Dust and oil mist must be kept out of a hand lever's pivot on an air valve, from -10 to 70 °C and over 500,000 throws, by a flexible cover between a fixed neck and the lever. Heights are from the neck's foot: the neck is 23 mm in diameter and 9 mm high, with a groove of 21.8 mm diameter over its lowest 1.5 mm; the pivot pin lies across it at 5 mm, its ends just below the surface, and has to be kept from sliding out; the lever has an 11 mm stem up to 32 mm, then a 9 mm rod, with the knob starting at 34.5 mm. The lever leans 17.5° to one side about the pin, the surface round the neck is 29 mm wide, and 4,000 are wanted a year.

Nitrile rubber suits oil mist and can be stretched over neck and rod, so no clip is needed. The bellows is moulded between two halves round a core, and stripped off through the skirt.

All gripping bores are 0.6 mm smaller than their seats. The skirt, 26 mm outside and 10 mm high, covers the ends of the pin and keeps it in. A bead at its foot snaps into the neck's groove.

At the top, a lip 2.5 mm high fills the space between the stem's shoulder and the knob, which hold it in place.

As the lever leans, that lip moves about 8.5 mm sideways. Three folds of 24 mm diameter at 6 mm pitch take this up by bending, with a thin 1.1 mm wall. The folds' inner roots are rounded and stay about 2 mm clear of the upright stem; the rounding also helps the rubber off the core.

The part in OpenSCAD (millimetres):

```openscad
// Bellows.

$fn = 96;

BRACKET_H = 30;
NECK_D = 23;
NECK_H = 9;
BEAD_D = 21.8;  // groove for the bellows
BEAD_H = 1.5;
ROD_D = 9;
KNOB_Z = 49.5;
SKIRT_D = 26;
SKIRT_H = 10;
THROAT_D = 21.2;
THROAT_Z = 15;
FOLDS = 3;
FOLD_D = 24;
FOLD_Z = 17.5;
FOLD_PITCH = 6;
FOLD_R = 1.5;
FOLD_ANGLE = 28;
COLLAR_D = 10.6;
ROOT_R = 0.7;
BELLOWS_WALL = 1.1;
LIP_H = 2.5;
STRETCH = 0.6;  // moulded that much smaller than neck and rod
BELLOWS_H = KNOB_Z - BRACKET_H / 2;
eps = 0.01;

function steps(sweep) = max(2, ceil($fn * abs(sweep) / 360));

// Arc about a centre, both ends included.
function arc(centre, r, from, to) =
    let (n = steps(to - from))
    [for (i = [0 : n]) let (a = from + (to - from) * i / n) centre + r * [cos(a), sin(a)]];

function direction(p, q) = atan2(q[1] - p[1], q[0] - p[0]);

// Arc that leaves p at the angle heading and ends in q, without p itself.
function tangent_arc(p, heading, q) =
    let (half = direction(p, q) - heading, n = steps(2 * half))
    [for (i = [1 : n])
        let (a = half * i / n)
        p + norm(q - p) * sin(a) / sin(half) * [cos(heading + a), sin(heading + a)]];

// Half section of the bellows' outer form, or with a wall that of the room inside it.
module bellows_half(wall = 0) {
    slope = tan(FOLD_ANGLE);
    sine = sin(FOLD_ANGLE);
    cosine = cos(FOLD_ANGLE);
    crest_r = FOLD_R - wall;
    root_r = ROOT_R + wall;
    crest = FOLD_D / 2 - FOLD_R + crest_r / sine;  // where the flanks of a fold would meet
    root = crest - FOLD_PITCH / 2 / slope;
    levels = [for (k = [0 : FOLDS - 1]) FOLD_Z + k * FOLD_PITCH];
    top_z = levels[FOLDS - 1];
    skirt = (wall > 0 ? NECK_D - STRETCH : SKIRT_D) / 2;
    lip = (ROD_D - STRETCH) / 2;
    bead = (BEAD_D - STRETCH) / 2;

    top = wall > 0
        ? [[-eps, BELLOWS_H + eps], [lip, BELLOWS_H + eps], [lip, BELLOWS_H - LIP_H],
           [crest - (BELLOWS_H - LIP_H - top_z) / slope, BELLOWS_H - LIP_H]]
        : [[0, BELLOWS_H], [COLLAR_D / 2, BELLOWS_H],
           [COLLAR_D / 2, top_z + (crest - COLLAR_D / 2) * slope]];
    start = wall > 0
        ? [[skirt, BEAD_H], [bead, BEAD_H], [bead, -eps], [-eps, -eps]]
        : [[skirt, 0], [0, 0]];

    // the roundings run into the flanks
    flank = 90 - FOLD_ANGLE;
    folds = [for (k = [FOLDS - 1 : -1 : 0])
        each concat(
            arc([FOLD_D / 2 - FOLD_R, levels[k]], crest_r, flank, -flank),
            k > 0
                ? arc([root + root_r / sine, levels[k] - FOLD_PITCH / 2], root_r, 180 - flank, 180 + flank)
                : []
        )];

    fold_end = [FOLD_D / 2 - FOLD_R + crest_r * sine, levels[0] - crest_r * cosine];
    fold_heading = FOLD_ANGLE - 180;
    throat = [THROAT_D / 2 - wall, THROAT_Z];
    throat_heading = 2 * direction(fold_end, throat) - fold_heading;
    skirt_top = [skirt, wall > 0 ? NECK_H + 0.2 : SKIRT_H];

    polygon(concat(
        top,
        folds,
        tangent_arc(fold_end, fold_heading, throat),
        tangent_arc(throat, throat_heading, skirt_top),
        start
    ));
}

rotate_extrude()
    difference() {
        bellows_half();
        bellows_half(BELLOWS_WALL);
    }
```
